The control cabinet of a bench machine needs a back. It carries the connectors and lets cooling air in. Datum: the cabinet's base, at mid-width.

- The lid rests 244 up. The side sheets have returns that run from 250 to 228 mm off the middle, outside this part.
- Mains inlet: body 48 x 28, at 158 to the side and 178 up, with M3 screws 60 apart.
- Three M12 sockets: 178 up, at 10, -30 and -70.
- M4 earth stud: 100 to the side, 148 up, with bare metal under it.
- Air: 9 l/s through a mat outside, 390 x 124, centred 70 up. Its 12 mm rim is a magnetic strip, so that it comes off for cleaning.
- No opening behind the mat may be wider than 5 mm.
- 220 V inside; dry room.
- 150 a year.

The filter's magnetic rim needs steel behind it, so the panel is 1.2 mm DC01, laser cut and folded.

Flanges 12 mm deep along top and bottom stiffen it and give the lid and base something to meet. They stop 220 mm from the middle. Beyond them the sheet runs on flat to 244 mm, so it overlaps each side return by 16 mm for spot welds.

Air enters through 72 slots of 4 × 44 mm. They cover 354 × 94 mm, inside the mat's rim, and open about 124 cm². At 9 l/s the air passes at only 0.7 m/s.

The inlet's opening has 0.6 mm of play, and its screws end in clinch nuts because 1.2 mm is too thin for a useful thread. The panel is powder coated with the cabinet, with the earth stud's seat masked.

The part in CadQuery (millimetres):

```python
"""Cabinet rear. The cabinet's base lies on z = 692, its mid-width on y = 0 and the panel's outer face on x = 0; x runs into the cabinet."""

import cadquery as cq

CLINCH_HOLE = {3: 4.2, 4: 5.4, 5: 6.4}
THIN = 1.2
HALF_WIDTH = 250
BEAM_TOP = 692
CABINET_TOP = 936
INTAKE_AT = (0, 762)
INTAKE_SLOT = (4, 44)
INTAKE_PITCH = (10, 50)
INTAKE_COUNT = (36, 2)
INLET_Y, INLET_Z, INLET, INLET_PITCH = 158, 870, (48, 28), 60  # IEC 60320 C14 with isolator
REAR_SOCKETS, SOCKET_HOLE = {"Guard socket": (10, INLET_Z), "Line socket": (-30, INLET_Z), "Network socket": (-70, INLET_Z)}, 12.3  # IEC 61076-2-101, M12
CABINET_STUD = (100, 840)


def block(x, y, z):
    return cq.Workplane(origin=(x[0], y[0], z[0])).box(x[1] - x[0], y[1] - y[0], z[1] - z[0], centered=False)


LENGTHWAYS = cq.Workplane("YZ")  # its sketches are (y, z), and run toward the front
INLET_SCREWS = [(INLET_Y + side * INLET_PITCH / 2, INLET_Z) for side in (-1, 1)]

# the folded sheet, bent at an inner radius of one thickness
outside = block((0, 12), (-220, 220), (BEAM_TOP, CABINET_TOP)).edges("|Y and <X").fillet(2 * THIN)
inside = block((THIN, 12), (-220, 220), (BEAM_TOP + THIN, CABINET_TOP - THIN)).edges("|Y and <X").fillet(THIN)
panel = block((0, THIN), (6 - HALF_WIDTH, HALF_WIDTH - 6), (BEAM_TOP + 3.5, CABINET_TOP - 3.5))

inlet = (
    cq.Workplane("YZ")
    .center(INLET_Y, INLET_Z)
    .rect(INLET[0] + 0.6, INLET[1] + 0.6)
    .extrude(THIN)
    .edges("|X")
    .fillet(1)
)

rear = (
    outside.cut(inside)
    .union(panel)
    .cut(inlet)
    .copyWorkplane(LENGTHWAYS)
    .pushPoints(INLET_SCREWS)
    .circle(CLINCH_HOLE[3] / 2)
    .cutBlind(THIN)
    .pushPoints([CABINET_STUD])
    .circle(4 / 2)
    .cutBlind(THIN)
    .pushPoints(list(REAR_SOCKETS.values()))
    .circle(SOCKET_HOLE / 2)
    .cutBlind(THIN)
    .copyWorkplane(LENGTHWAYS)
    .center(*INTAKE_AT)
    .rarray(*INTAKE_PITCH, *INTAKE_COUNT)
    .slot2D(INTAKE_SLOT[1], INTAKE_SLOT[0], 90)
    .cutBlind(THIN)
)

result = rear
```
